Cables that pass through a robot's turning joints have to be held firmly near those joints. This bracket carries the clamp at three such places, so 1,200 are needed a year.

- Seat: a machined pad with one M6 thread. The smallest pad is about 41 × 33 mm with the thread in its middle.
- Clamp: a bought rubber-lined loop with a 15 mm band, for bundles of 8, 20 or 32 mm. One M6 screw and nut fix it.
- The clamp's face stands upright, 22 mm from the seat's thread. Its screw is 34 mm above the seat.
- A socket key must reach the seat's screw.
- Load: the tug of twisting cables, by hand-force standards, repeated all day.
- Indoors, with some grease.

One angle serves all three places, since only the clamp changes with the bundle.

It is laser-cut from 4 mm S235 and bent once, with a 4 mm inside radius that the sheet takes without cracking. The foot is 44 × 36 mm and covers the whole of the smallest pad, so a single screw still holds it steady. Its hole is in the middle, 18 mm from the upright's inner face, which leaves 13 mm beside the screw's head for a key.

The upright is 62 mm high. The clamp's hole is at 34 mm, so there is metal above it to back the loop when it is turned upward. At 4 mm thick and 36 mm wide, the leg is stiff against the daily tug. Both holes are 6.6 mm.

Tumbling takes off the edges that could cut a sheath, and powder coating protects the steel.

CAD program (FreeCAD, mm):

```python
"""Lead bracket."""

import math

import FreeCAD as App
import Part
from FreeCAD import Vector

CLEARANCE = {3: 3.4, 4: 4.5, 5: 5.5, 6: 6.6, 8: 9, 10: 11, 12: 13.5, 16: 17.5, 20: 24}
BRACKET, BRACKET_T, BRACKET_R, BRACKET_CLIP_Z = (44, 36, 62), 4, 4, 34  # foot, width, height


def make_lead_bracket():
    foot, width, height = BRACKET
    x, t = foot / 2, BRACKET_T
    y = -width / 2
    bend_x, bend_z = x - t - BRACKET_R, t + BRACKET_R  # centre of both bend radii

    def bend(r):
        c = r * math.sqrt(0.5)
        return Part.Arc(
            Vector(bend_x, y, bend_z - r),
            Vector(bend_x + c, y, bend_z - c),
            Vector(bend_x + r, y, bend_z),
        ).toShape()

    upright = Part.makePolygon([
        Vector(x, y, bend_z),
        Vector(x, y, height),
        Vector(x - t, y, height),
        Vector(x - t, y, bend_z),
    ])
    base = Part.makePolygon([
        Vector(bend_x, y, t),
        Vector(-x, y, t),
        Vector(-x, y, 0),
        Vector(bend_x, y, 0),
    ])
    profile = Part.Wire([bend(BRACKET_R + t)] + upright.Edges + [bend(BRACKET_R)] + base.Edges)
    bracket = Part.Face(profile).extrude(Vector(0, width, 0))

    r = CLEARANCE[6] / 2
    foot_hole = Part.makeCylinder(r, t + 2, Vector(0, 0, -1))
    clip_hole = Part.makeCylinder(r, t + 2, Vector(x - t - 1, 0, BRACKET_CLIP_Z), Vector(1, 0, 0))
    return bracket.cut(foot_hole).cut(clip_hole)


result = make_lead_bracket()
Part.show(result)
```
